This panel closes the left shoulder of a robot's faceted cover, over a lifting tube. With x from the centre plane, y aft of the panel's front edge and z above the floor, its inner corners are (175, 0, 558), (331, 0, 558), (307, 361, 679), (126, 620, 735) and (160, 140, 605) mm, where it meets its neighbours. The lifting tube, 100 mm square with 2 mm walls, stands below at x 268, y 98, and a sling must pass through. The cover floods, so no pressure acts; the rim of the sling's way bears a quarter of the cover's weight. 20 are needed a year, for brackish water.

The five corners do not lie in one plane: the rearmost is about 30 mm below the plane of the front ones. Rather than twist the sheet, I fold it once, by about 6°, along the line from (160, 140) to (307, 361). Both parts are then truly flat and meet their neighbours in straight seams that can be welded.

Sheet of 1.5 mm in 316 is enough where no pressure acts, and it is laser-cut and bent without any tooling. The thickness lies outside the given corners.

The sling's opening is 86 × 92 mm in plan, from x 229 to 315 and y 52 to 144. It lies wholly within the tube's 96 mm bore, so the tube's edge stays hidden under the skin, and at least 6 mm of sheet is left beside it for a rim. The opening is on the flat front part, clear of the fold.

The model, in CadQuery:

```python
"""Shoulder left. x and z are as in the brief; the panel's front edge lies at y = -440, so y is 440 less than there."""

from math import degrees, tan
import cadquery as cq
from cadquery import Vector

skin = 1.5
deck_z = 455
roof_z = 755.5
nose_foot, roof_front, roof_rear = Vector(210, -672, deck_z), Vector(72, -485, roof_z), Vector(111, 133, roof_z)
ridge_y, ridge_z = 186, 736
peak, brow = Vector(307, -79, 679), Vector(331, -440, 558)
shoulder_fold_y = -300
front_opening = ((229, 315), (-388, -296))
X, Y, Z = Vector(1, 0, 0), Vector(0, 1, 0), Vector(0, 0, 1)


def flip(p):
    return Vector(-p.x, p.y, p.z)


def through(a, b, c, toward):
    """The plane of three corners, its normal on the side of toward."""
    n = (b - a).cross(c - a).normalized()
    return cq.Plane(a, (b - a).normalized(), n if n.dot(toward) > 0 else n * -1)


def on_plane(plane, x=None, y=None, z=None):
    """The point of a plane that has the two given coordinates."""
    free = X if x is None else Y if y is None else Z
    p = Vector(x or 0, y or 0, z or 0)
    return p + free * ((plane.origin - p).dot(plane.zDir) / free.dot(plane.zDir))


def plate(plane, corners, thickness):
    """A flat plate on the given corners, its thickness along the plane's normal."""
    return cq.Workplane(plane).polyline([plane.toLocalCoords(p) for p in corners]).close().extrude(thickness)


flank_plane = through(nose_foot, roof_front, roof_rear, X)
flank_outside = cq.Workplane(flank_plane).workplane(offset=skin).plane
shoulder_plane = through(flip(brow), brow, peak, Z)
shoulder_seam = [on_plane(flank_outside, y=y, z=on_plane(shoulder_plane, 0, y).z) for y in (brow.y, shoulder_fold_y)]
tip = on_plane(flank_outside, y=ridge_y - 6, z=ridge_z - 1.3)
rear_plane = through(shoulder_seam[1], peak, tip, Z)

# the bend runs from the peak to the seam, with an inside radius of one skin on the underside
along = (shoulder_seam[1] - peak).normalized()
angle = shoulder_plane.zDir.getAngle(rear_plane.zDir)
back = skin * tan(angle / 2)
to_front = shoulder_plane.zDir.cross(along)
to_rear = along.cross(rear_plane.zDir)


def set_back(corner, neighbour, way):
    """The point on a facet's edge where the flat ends and the bend begins."""
    edge = neighbour - corner
    return corner + edge * (back / edge.dot(way))


front_peak = set_back(peak, brow, to_front)
front_seam = set_back(shoulder_seam[1], shoulder_seam[0], to_front)
rear_peak = set_back(peak, tip, to_rear)
rear_seam = set_back(shoulder_seam[1], tip, to_rear)

front = plate(shoulder_plane, [shoulder_seam[0], brow, front_peak, front_seam], skin)
rear = plate(rear_plane, [rear_seam, rear_peak, tip], skin)

bend_start = max((p - peak).dot(along) for p in (front_peak, rear_peak))
bend_end = min((p - peak).dot(along) for p in (front_seam, rear_seam))
bend_plane = cq.Plane(
    peak + to_front * back + along * bend_start,
    along,
    along.cross(shoulder_plane.zDir),
)
bend = (
    cq.Workplane(bend_plane)
    .rect(bend_end - bend_start, skin, centered=False)
    .revolve(degrees(angle), (0, -skin), (1, -skin))
)

# what the laser takes out of the front facet
xs, ys = front_opening
corners = [on_plane(shoulder_plane, x, y) for x, y in ((xs[0], ys[0]), (xs[1], ys[0]), (xs[1], ys[1]), (xs[0], ys[1]))]
opening = plate(shoulder_plane, [p - shoulder_plane.zDir for p in corners], skin + 2)

result = front.union(bend).union(rear).cut(opening)
```
